- Carries the motor end of a cord winch and fixes it to a printed base on the thigh.
- Datum: the spool's axis, x toward the thigh, y along the thigh.
- Base: M4 inserts in its side at x = 58, y = 0, ±41 and ±54.
- Motor housing, 94 mm across, lies flat on the plate. Its four M4 threads are on an 87 mm circle at 69, -69, 200 and -200 degrees. Each leg uses three: the last one stands in for the third when the plate is turned over for the other leg.
- Four more M4 screws pass through the plate and the housing into the motor, on a 36 mm circle from 45 degrees.
- Worst load: the cord pulls with 600 N, of which 490 N reaches the housing, along y and 56.5 mm from the plate's face. The geared motor's torque adds up to 6.2 N m.
- One shape must serve both legs. Four a year, used indoors.

The load stands well off the plate: 490 N × 56.5 mm = 28 N m, which twists the plate about x. Spreading the foot screws to ±54 mm keeps their pull low, about 160 N on the outermost ones, which inserts in a printed base can bear.

A flat plate of 6061-T6, 6 mm thick, does the job. Where the housing's first screws sit it is about 105 mm wide, or 96 mm without their holes, and the twist gives 3 × 28,000 / (96 × 36) = 24 MPa.

Beyond that the plate shrinks to what the screws need. Three ears reach the housing's threads, and a middle field holds the four motor screws. The rest is cut away for weight.

The laser cuts the outline in one pass. The twelve 4.5 mm holes are drilled in a jig, because the motor's place depends on them. The plate has no countersinks or steps, so either face can lie against the housing, and one shape fits both legs.

CAD program (CadQuery, mm):

```python
"""Inner plate."""

import math
import cadquery as cq

CLEAR = {2: 2.4, 2.2: 2.6, 2.9: 3.4, 3: 3.4, 4: 4.5, 5: 5.5, 6: 6.6}  # clearance holes by screw
PLATE_T, PLATE_EDGE, PLATE_HALF, PLATE_SCREW_Y = 6, -92, 65, -102
INNER_SCREWS = (-54, -41, 0, 41, 54)
AXIS_Y = -160
DRIVE_PCD = 87
HOUSING_SCREWS = (69, -69, 200)
MOTOR_PCD = 36


def polar(radius, angle):
    return radius * math.cos(math.radians(angle)), radius * math.sin(math.radians(angle))


def circle_of(diameter, count, start=0):
    return [polar(diameter / 2, start + k * 360 / count) for k in range(count)]


MOTOR_HOLES = circle_of(MOTOR_PCD, 4, 45)
HOUSING_HOLES = [polar(DRIVE_PCD / 2, angle) for angle in HOUSING_SCREWS]
PLATE_FOOT = PLATE_EDGE - AXIS_Y  # the plates' origin is the spool's axis
INNER_PLATE_HOLES = [(PLATE_SCREW_Y - AXIS_Y, z) for z in INNER_SCREWS] + MOTOR_HOLES + HOUSING_HOLES


def inner_plate_outline():
    """Three ears carry the motor housing."""
    return cq.Workplane("XY").polyline([
        (PLATE_FOOT, -PLATE_HALF), (PLATE_FOOT, PLATE_HALF), (43, PLATE_HALF), (-2, 47), (7, 37), (0, 25), (-24, 23), (-28, 2),
        (-51, -10), (-44, -27), (-22, -22), (-1, -25), (-1, -43), (42, -PLATE_HALF),
    ]).close()


plate = (
    inner_plate_outline()
    .extrude(PLATE_T)
    .edges("|Z").filter(lambda e: e.Center().x > 40).fillet(8)
    .edges("|Z").filter(lambda e: e.Center().x < 10).fillet(3)
    .faces(">Z").workplane(origin=(0, 0, PLATE_T))
    .pushPoints(INNER_PLATE_HOLES)
    .hole(CLEAR[4])
)

result = plate
```
